- Leads the cable bundle up through the hollow turning joint of a robot's base, and forms the inner wall of that joint's oil room.
- Datum: the flat face round a 100 mm H7 bore in the fixed iron base. The bore runs 32 mm down from there.
- From 62 to 242 mm above the datum, a sleeve and a gear with 108 mm bores turn round it.
- A lip seal for a 100 mm shaft, fixed in the turning column, sits 250 to 262 mm above the datum. It is lowered over the top end.
- The column's opening above the seal is 106 mm wide.
- The cables need a clear circle of 86 mm.
- Motion at the seal: 69°/s, up to 185° each way.
- Oil outside, dry cables inside. No load but the fit.
- 600 a year.

The bundle and the seal settle the wall: an 88 mm bore inside a 99.9 mm body leaves 6 mm, which S355 tube turned all over gives easily. At 69°/s the lip slides at only 0.06 m/s, so I leave the surface unhardened. But turning marks would carry oil past the lip, so from 245 to 265 mm above the datum the body is plunge-ground to Ra 0.2 to 0.8 µm.

The foot is 100.08 mm, a press fit in the base. A 108 mm collar, 4 mm thick, stops it on the datum face with 26 mm in the bore. A press fit alone may weep, so a groove of 96.8 mm in the foot takes a 2 mm O-ring.

The top ends 270 mm above the datum, 8 mm past the seal. Its last 5 mm taper by 1.8 mm on the radius, so the lip rides up without being cut, and the taper ends clear of where the lip runs.

The part in build123d (millimetres):

```python
"""Cable tube. Z = 0 is the lower end of its foot, 26 mm below the brief's datum."""

import math
from functools import cache
from typing import NamedTuple
from build123d import *

CUT = Mode.SUBTRACT
LEAD_IN = 0.5
SEAL_LEAD = (1.8, 5)
POINT = 0.3  # length of a 118 degree drill point, in diameters


def outline(points):
    """A closed wire through corners (x, y) or (x, y, radius)."""
    turns = []
    for k, point in enumerate(points):
        here = Vector(point[:2])
        if len(point) < 3 or not point[2]:
            turns.append((here, None, here))
            continue
        back, on = ((Vector(points[i % len(points)][:2]) - here).normalized() for i in (k - 1, k + 1))
        half = math.acos(back.dot(on)) / 2
        reach = point[2] / math.tan(half)
        turns.append((here + back * reach, here + (back + on).normalized() * point[2] * (1 / math.sin(half) - 1), here + on * reach))
    edges = []
    for (start, middle, end), following in zip(turns, turns[1:] + turns[:1]):
        if middle is not None:
            edges.append(Edge.make_three_point_arc(start, middle, end))
        if (following[0] - end).length > 1e-6:
            edges.append(Edge.make_line(end, following[0]))
    return Wire(edges)


def sketch(shape, at=Plane.XY):
    return at * Face(shape if isinstance(shape, Wire) else outline(shape))


def pad(shape, z0, z1, at=Plane.XY, mode=Mode.ADD):
    """Extrudes an outline on a plane, from z0 to z1 above it."""
    extrude(sketch(shape, at.offset(z0)), amount=z1 - z0, dir=at.z_dir, mode=mode)


def turn(profile, at=Plane.XY, mode=Mode.ADD):
    """Revolves a profile (radius, z) about the plane's normal."""
    revolve(sketch(profile, Plane(at.origin, x_dir=at.x_dir, z_dir=-at.y_dir)), Axis(at.origin, at.z_dir), mode=mode)


class Round(NamedTuple):
    """A turned shape: its outside and its bore as steps (diameter, from, to)."""
    outside: list
    bore: list = []
    seal_passes: float = None  # the z of an outer edge that a seal is pushed over

    def contour(self, inside=False):
        """(radius, z) along the outside or the bore, with a lead-in on each edge that isn't a groove's."""
        steps, out, points = (self.bore, -1, []) if inside else (self.outside, 1, [])
        groove = lambda k: 0 < k < len(steps) - 1 and all(out * (steps[i][0] - steps[k][0]) > 0 for i in (k - 1, k + 1))
        for k, (d, *ends) in enumerate(steps):
            for way, z in zip((1, -1), ends):
                beside = k - way
                proud = not 0 <= beside < len(steps) or out * (d - steps[beside][0]) > 2 * LEAD_IN + 0.1 and not groove(beside)
                sealed = not inside and z == self.seal_passes and not groove(k)
                lead, long = SEAL_LEAD if sealed else (LEAD_IN, LEAD_IN)
                points += [(d / 2 - out * lead, z), (d / 2, z + way * long)][::way] if proud or sealed else [(d / 2, z)]
        return points

    def build(self):
        axis = [(0, self.outside[0][1]), (0, self.outside[-1][2])]
        turn(self.contour() + (self.contour(inside=True) if self.bore else axis)[::-1])


@cache
def hole_room(d, depth, tap, tap_depth, flat):
    thread = [(tap / 2, 0), (tap / 2, tap_depth), (d / 2, tap_depth)] if tap else [(d / 2, 0)]
    profile = [(0, 0), *thread, (d / 2, depth), (0, depth + (0 if flat else POINT * d))]
    return Solid.revolve(sketch(profile, Plane.XZ), 360, Axis.Z)


def drill(holes):
    add([Plane(hole.at, z_dir=hole.along) * hole_room(*hole[2:]) for hole in holes], mode=CUT)


SQUEEZED = 1.6
GROOVE = 2.8
TUBE_D = 100
TUBE_LONG = 296
CABLE_TUBE = Round([(TUBE_D + 0.08, 0, 12), (TUBE_D - 2 * SQUEEZED, 12, 12 + GROOVE), (TUBE_D + 0.08, 12 + GROOVE, 26), (108, 26, 30), (TUBE_D - 0.1, 30, TUBE_LONG)],
                   [(88, 0, TUBE_LONG)], seal_passes=TUBE_LONG)
shape = CABLE_TUBE
holes = ()
spline = None

with BuildPart() as piece:
    shape.build()
    if spline:
        pad(spline.socket(), shape.outside[0][1], shape.outside[-1][2], mode=CUT)
    if holes:
        drill(holes)

result = piece.part
```
